Under each of the drone's motors is an open-bottomed housing, and I'd like you to design its floor. It carries the motor's speed controller and should be the way in for changing it.

From the motor's axis, x outward: the housing's underside runs from x = -63 to a nose at x = 45, 52 mm wide, with 14 mm bevels at the nose. Just inward of x = -63 the ear of the arm's clamp, 13 mm wide and centred on y = 0, stands 7.5 mm below the underside. It has M3 tapped holes at x = -40.5 and 26, y = ±22. The controller weighs 85 g, gets hot, and has a 50 x 38 mm base centred at x = -4, with M3 tapped holes at x = -23 and 15.

On four of the six arms a 12 mm rod hangs down at x = 34, with an 18 mm hexagon nut against the housing. A wide nozzle at the rod's lower end stays on during service. Water that gets in must run out. 1,800 a year.

The load is an 85 g box, so 2 mm sheet is plenty. Laser-cut 6061-T6 also draws heat from the controller's base, which lies flat on it.

The rod settles the shape. The nut is 20.8 mm over its corners, and the nozzle below stops the floor from being threaded off. So the nose has an open notch 22 mm wide: the floor drops past the nut and then slides inward, away from the rod. The same plate serves the arms without a rod.

Four screws hold the floor and two more the controller, all through 3.4 mm holes, so the two come down together.

Four slots of 26 x 4 mm under the controller let outside air reach its base. Behind it, at x = -42, a wider slot of 26 x 12 mm drains the housing and lets in more air. The outline follows the housing, but its inner edge stops at x = -62.5, which makes it 107.5 x 52 mm. An edge at x = -63 would leave no gap to the clamp's ear, and the screws' 0.2 mm of play may not make up for the tolerances of both parts. The 0.5 mm gap leaves 0.3 mm for them even when that play is used up.

The part in build123d (millimetres):

```python
"""Mount floor. Carries and cools the speed controller. Its notch lets it come off with the drop rod in place."""

from build123d import *

CLEAR = {3: 3.4, 4: 4.5, 5: 5.5, 6: 6.6}
MOUNT_W = 52
MOUNT_X = (-63, 45)
NOSE_CUT = 14
MOUNT_CORNER = 3
FLOOR_T = 2
FLOOR_BACK = -62.5  # 0.5 clear of the clamp's ear
MOUNT_SCREWS = [(x, side * 22) for x in (-40.5, 26) for side in (-1, 1)]
ESC_X = -4
ESC_SCREW_X = 19
VENT_SIZE, VENT_Y, DRAIN_X = (26, 4), (-12, -4, 4, 12), -42
ROD_X = 34
ROD_NOTCH_W = 22


def both_sides(half):
    """A closed outline from its half above the x axis."""
    return [(x, -y) for x, y in half] + half[::-1]


def mount_sketch(back=MOUNT_X[0]):
    """The mount's plan, from x = back to its bevelled nose."""
    nose, half = MOUNT_X[1], MOUNT_W / 2
    with BuildSketch() as plan:
        Polygon(*both_sides([(back, half), (nose - NOSE_CUT, half), (nose, half - NOSE_CUT)]), align=None)
        fillet(plan.vertices().filter_by(lambda v: v.X > 0 or back <= FLOOR_BACK), MOUNT_CORNER)
    return plan.sketch


with BuildPart() as floor:
    with BuildSketch():
        add(mount_sketch(FLOOR_BACK))
        with Locations(*MOUNT_SCREWS, *[(ESC_X + side * ESC_SCREW_X, 0) for side in (-1, 1)]):
            Circle(CLEAR[3] / 2, mode=Mode.SUBTRACT)
        with Locations((ROD_X, 0)):
            Circle(ROD_NOTCH_W / 2, mode=Mode.SUBTRACT)
            Rectangle(ROD_NOTCH_W, ROD_NOTCH_W, align=(Align.MIN, Align.CENTER), mode=Mode.SUBTRACT)
        with Locations(*[(ESC_X, y) for y in VENT_Y]):
            SlotOverall(*VENT_SIZE, mode=Mode.SUBTRACT)
        with Locations((DRAIN_X, 0)):
            SlotOverall(VENT_SIZE[0], 3 * VENT_SIZE[1], rotation=90, mode=Mode.SUBTRACT)
    extrude(amount=FLOOR_T)

result = floor.part
```
